A propane chiller's condenser has to give 690 W to 250 m³/h of room air, drawn through from front to back, with a mean temperature difference of about 16 K; this part is its air side, 600 a year. Twenty copper tube legs of 7.94 mm run through it from left to right, laced in loose and then expanded to 8.15 mm; measured from its centre, they lie alternately 10.8 mm in front and behind, rising in steps of 12.5 mm from −118.75 to +118.75. End plates stand 130 mm apart, a bulkhead with an air opening of 130 × 256 mm lies 25.5 mm in front of the centre, and a fan shroud's lips begin 22.5 mm behind it, 260 mm apart in height.

Surface is what counts. At an expected 40 W/m²K, 690 W at 16 K needs 690/(40 × 16) = 1.08 m². Fifty-one fins of 44 × 256 mm, less their tubes and collars, have 1.04 m² on both faces, and the collars add 0.06 m², which makes 1.10 m². At twice the pitch the difference would rise to about 30 K.

The fins are 0.15 mm aluminium 3003-H14, soft enough to draw a collar round each hole. The collars set the pitch of 2.5 mm by themselves as the fins are stacked off the press. They also give each tube a sleeve to press against, where a bare hole would touch it along 0.15 mm only.

Holes of 8.05 mm leave 0.1 mm for lacing the tubes in; expansion closes that gap and gives 0.1 mm of squeeze. Holes of 8.15 mm would be easier to lace, but tube and collar would then measure the same, so nothing would press them together, and a gap of only 0.01 mm all round would cost about 4 K.

The upper and lower edges are flanged over to the next fin, so air can't slip out there. The stack is 51 × 2.5 = 127.5 mm long, which leaves 1.25 mm to each end plate, and as high as the air opening. Off the press the last fin has collars too, so 52 fins would take 52 × 2.5 = 130 mm, with no play between the end plates.

CAD program (FreeCAD, mm):

```python
"""Fin pack. The origin is the middle of its left end; x points to the rear, y up and z to the right, along the tubes."""

import math
import FreeCAD as App
import Part
from FreeCAD import Vector

TUBE_PITCH = 25
TUBES = 20
FIN_HOLE = 8.05  # the tubes are expanded to 8.15
ROW_PITCH = TUBE_PITCH * math.cos(math.radians(30))
FIN, FIN_T, FIN_PITCH, FINS = (44, 256), 0.15, 2.5, 51
TUBE_HOLES = [((k % 2 - 0.5) * ROW_PITCH, (k - (TUBES - 1) / 2) * TUBE_PITCH / 2) for k in range(TUBES)]

length = FINS * FIN_PITCH  # the last fin has collars too


def drilled_block(width, depth, height, radius):
    block = Part.makeBox(width, depth, height, Vector(-width / 2, -depth / 2, 0))
    return block.cut([Part.makeCylinder(radius, height, Vector(x, y, 0)) for x, y in TUBE_HOLES])


part = drilled_block(FIN[0], FIN[1], length, FIN_HOLE / 2)

# air gaps, between collars and edge flanges
gap = drilled_block(FIN[0], FIN[1] - 2 * FIN_T, FIN_PITCH - FIN_T, FIN_HOLE / 2 + FIN_T)
part = part.cut([gap.translated(Vector(0, 0, FIN_T + k * FIN_PITCH)) for k in range(FINS)])

result = part
Part.show(result)
```
